- Middle shell of an oil-filled underwater thruster. It holds the motor's stator, and the vehicle grips the thruster by it.
- All z from its front face, aft along the shaft.
- Vehicle clamp: split ring, 50 mm bore, 30 mm wide, between neighbours whose faces are at z 0 and z 34. Thrust 69 N.
- Front neighbour enters it: 47 mm pilot, with two O-rings in its own grooves, to z 6.5, M46 × 1 to z 13, then a 44.4 mm lip to z 21.5.
- Rear neighbour receives it: 47 mm bore from z 34 to 41, M46 × 1 to z 47, then 44.8 mm bore to a floor at z 53.
- Stator: 42 mm across, z 16.5 to 51.5. The front lip holds its first 5 mm. It must come out for service, and sheds about 75 W.
- Oil inside, up to 0.6 bar above the sea; both joints must be tight.
- Quantity: 1,000 a year.

Heat and the clamp decide this shell. The stator has to slide out, yet pass 75 W to the water. I bore its seat to 42.04 mm over about 29 mm of length. Through 0.02 mm of oil on 3,800 mm², 75 W costs about 3 K, so a shrink fit would gain almost nothing.

The material is 6061-T6, which conducts well and anodises. It is turned from tube, because most of a solid bar would become chips. Outside, rear spigot and stator seat are cut in one chucking, so they run true to each other.

The clamp band is a plain 50 mm cylinder, 34 mm long. The front end is a socket. The rear is a spigot with two grooves for 1.5 mm O-rings, 1.15 mm deep for 23% squeeze. Under these grooves 1.3 mm of wall remains, which is ample for 0.6 bar. The spigot runs on as a thin skirt to z 52.5, so the seat covers the stator to its end.

CAD program (build123d, mm):

```python
"""Motor barrel."""

from build123d import *

barrel_at = 28.5
tail_at = 62.5
pod_d = 51
barrel_d = 50
edge, lead = 0.2, 0.4  # broken edge, lead-in
pilot_play = 0.04
joint_pilot_d = 47
joint_thread_d = 46
joint_seal_zone, joint_len = 6.5, 13
groove_w = 2
groove_depth = 1.15
groove_starts = (0.8, 3.7)
relief_w, inner_relief_w = 1.5, 2
stator_at = 45
stator_d = 42
stack_len = 35
stator_play = 0.04
skirt_d = 44.4
key_len = 5


def section(points):
    """A half section through (radius, z) points; a third number is the radius of the anticlockwise arc that leads to that point."""
    with BuildSketch(Plane.XZ) as sketch:
        with BuildLine():
            for a, b in zip(points, points[1:] + points[:1]):
                if len(b) == 3:
                    RadiusArc(a[:2], b[:2], -b[2])
                else:
                    Line(a[:2], b[:2])
        make_face()
    return sketch.sketch


def band(z, width, d1, d2):
    """The section of a groove or plain ring between two diameters."""
    return section([(d1 / 2, z), (d2 / 2, z), (d2 / 2, z + width), (d1 / 2, z + width)])


def spigot(z, pilot_d, pilot_len, thread_d, total):
    """The outline of a pilot and fine thread, aft from their shoulder at z."""
    pilot_r = (pilot_d - pilot_play) / 2
    return [(pilot_r, z), (pilot_r, z + pilot_len - edge), (pilot_r - edge, z + pilot_len), (thread_d / 2, z + pilot_len),
            (thread_d / 2, z + total - 0.7), (thread_d / 2 - 0.7, z + total)]


def socket(pilot_d, pilot_len, bore_d, depth):
    """The outline that takes a spigot, aft from its mouth at z = 0; bore_d is the diameter of the threaded length."""
    step = pilot_len + 0.5
    return [(pilot_d / 2 + lead, 0), (pilot_d / 2, 2 * lead), (pilot_d / 2, step), (bore_d / 2, step + (pilot_d - bore_d) / 2), (bore_d / 2, depth)]


def oring_grooves(z, pilot_d):
    """Grooves are (z, width, bottom diameter)."""
    return [(z + start, groove_w, pilot_d - 2 * groove_depth) for start in groove_starts]


def joint_grooves(z):
    return oring_grooves(z, joint_pilot_d) + [(z + joint_seal_zone, relief_w, joint_thread_d - 1.4)]


joint_relief = (joint_len, inner_relief_w, joint_thread_d + 0.4)
barrel_len, stator_z = tail_at - barrel_at, stator_at - barrel_at
barrel_end, barrel_step = stator_z + stack_len + 1, stator_z + key_len + 0.5
barrel_outside = [(barrel_d / 2 - edge, 0), (barrel_d / 2, edge), (barrel_d / 2, barrel_len - edge), (barrel_d / 2 - edge, barrel_len),
                  *spigot(barrel_len, joint_pilot_d, joint_seal_zone, joint_thread_d, joint_len),
                  (skirt_d / 2, barrel_len + joint_len + 0.1), (skirt_d / 2, barrel_end - edge), (skirt_d / 2 - edge, barrel_end)]
stator_seat_r, skirt_r = (stator_d + stator_play) / 2, skirt_d / 2 + edge
barrel_rear_bore = [(stator_seat_r, barrel_step + lead), (stator_seat_r, barrel_end - 2 * lead), (stator_seat_r + lead, barrel_end)]
barrel_grooves = joint_grooves(barrel_len)


def joint_socket(thread_bore, depth):
    """Pilot and thread of a housing joint, and room for the skirt beyond them."""
    thread_end = joint_len + inner_relief_w
    return socket(joint_pilot_d, joint_seal_zone, thread_bore, thread_end) + [(skirt_r, thread_end), (skirt_r, depth)]


def barrel_front_bore(thread_bore=joint_thread_d):
    return joint_socket(thread_bore, barrel_step) + [(stator_seat_r + lead, barrel_step)]


with BuildPart() as barrel:
    revolve(section(barrel_outside + (barrel_front_bore() + barrel_rear_bore)[::-1]), Axis.Z)
    for z, width, d in barrel_grooves:
        revolve(band(z, width, d, pod_d), Axis.Z, mode=Mode.SUBTRACT)
    revolve(band(*joint_relief, stator_d), Axis.Z, mode=Mode.SUBTRACT)

result = barrel.part
```
